- Holds the home switch of a slide inside a welder's column.
- The switch is an M12 barrel, lying level, clamped by two nuts 18 across flats.
- Datum: the switch's axis. The frame rail that carries the part has its flat top 18 below.
- The switch must be adjustable along its axis, to set a 2 mm gap to its target.
- Load: only the switch, about 30 g, and its lead.
- Dusty, out of reach of spatter.
- 60 a year.

With so little load, a small upright plate on the rail is enough: 3 mm DC01, laser cut, 30 wide and 30 high.

The hole is 12.5, so the M12 barrel slides through and its two nuts set the gap. The nuts measure 10.4 from centre to corner. The plate reaches 15 to each side and 12 above the axis, so they bear fully. Below, the 18 mm down to the rail leaves more than 7 between a nut's corner and the joint, room for a weld.

A folded foot would add a bend and gain nothing here.

CAD program (CadQuery, mm):

```python
"""Switch tab."""

import cadquery as cq

TUBE = 50
MID_RAIL_Z = 1175
HALF = TUBE / 2
HOME_D = 12
EAR_R = 15
BRACKET_T = 3
CROSS_Z = 1330
ROOT_YS = (-125, 138)

CROSS_HOME_Z = CROSS_Z + ROOT_YS[0] + 13

# Stands on the column's middle rail and holds the cross slide's home switch
ys = (MID_RAIL_Z + HALF - CROSS_HOME_Z, 12)
result = (
    cq.Workplane("XY")
    .moveTo(0, sum(ys) / 2)
    .rect(2 * EAR_R, ys[1] - ys[0])
    .moveTo(0, 0)
    .circle(HOME_D / 2 + 0.25)
    .extrude(BRACKET_T)
)
```
